A chain wheel on a robot's 30 mm shaft has to be clamped against a shoulder by a ring on the shaft's M30 x 1 thread, and released again at service. The ring has 3.9 mm of length between the wheel's face, which is 41 mm across, and a case lid, and the chain's link plates pass beside it at a radius of 21.4 mm from the shaft axis. The joint reverses often, with up to 2.1 N m at 4,040 rpm in an oil bath; a flat on the shaft carries that torque. Yearly need: 800.

Length is the scarce thing here. A thickness of 3.5 mm leaves 0.4 mm to the lid and still gives three and a half turns of the 1 mm thread. That is enough because the nut only holds the wheel endwise; the shaft's flat takes the torque.

The outside is 41 mm, the same as the wheel's face, so the whole face is clamped and the link plates clear the nut by 0.9 mm. There is no room outside for spanner flats. Four 2.9 mm holes on a 35.5 mm circle take a pin spanner from the front, with 1.3 mm of metal left on either side of each.

It is turned and threaded from C45 bar, drilled in a jig and blackened. Threadlocker keeps it tight through the reversals, and it can still be undone.

The part in build123d (millimetres):

```python
"""Sprocket nut. M30 x 1, for a pin spanner."""

import math
from build123d import *

CLEAR = {2: 2.4, 2.5: 2.9, 3: 3.4, 4: 4.5, 5: 5.5, 6: 6.6, 10: 11}


def polar(r, degrees):
    return r * math.cos(math.radians(degrees)), r * math.sin(math.radians(degrees))


def ring(pcd, count, start=0):
    return [polar(pcd / 2, start + 360 * k / count) for k in range(count)]


SPROCKET_HUB = (41, -1.6, 4.5)
SPROCKET_BORE = 30
SPROCKET_NUT_T = 3.5
SPROCKET_NUT_HOLES = ring(35.5, 4, 45)


def polygon(points):
    return Face(Wire.make_polygon(points))


def turned(*profile, plane=Plane.XY, mode=Mode.ADD):
    """Revolves corners (radius, z) or (radius, z, chamfer) about the plane's normal."""
    points = []
    for k, corner in enumerate(profile):
        here = Vector(corner[0], 0, corner[1])
        near = [Vector(p[0], 0, p[1]) for p in (profile[k - 1], profile[(k + 1) % len(profile)])]
        points += [here + (p - here).normalized() * corner[2] for p in near] if len(corner) > 2 else [here]
    revolve(plane * polygon(points), Axis(plane.origin, plane.z_dir), mode=mode)


def rounds(plane, points, d, z0, z1, mode=Mode.ADD):
    add([Solid.make_cylinder(d / 2, abs(z1 - z0), Plane(plane.from_local_coords((*p, min(z0, z1))), plane.x_dir, plane.z_dir)) for p in points], mode=mode)


def holes(plane, points, d, z0, z1):
    rounds(plane, points, d, z0, z1, Mode.SUBTRACT)


inner, r = SPROCKET_BORE / 2, SPROCKET_HUB[0] / 2
with BuildPart() as nut:
    turned((inner, -SPROCKET_NUT_T), (r, -SPROCKET_NUT_T, 0.3), (r, 0, 0.3), (inner, 0))
    holes(Plane.XY, SPROCKET_NUT_HOLES, CLEAR[2.5], -SPROCKET_NUT_T, 0)

result = nut.part
```
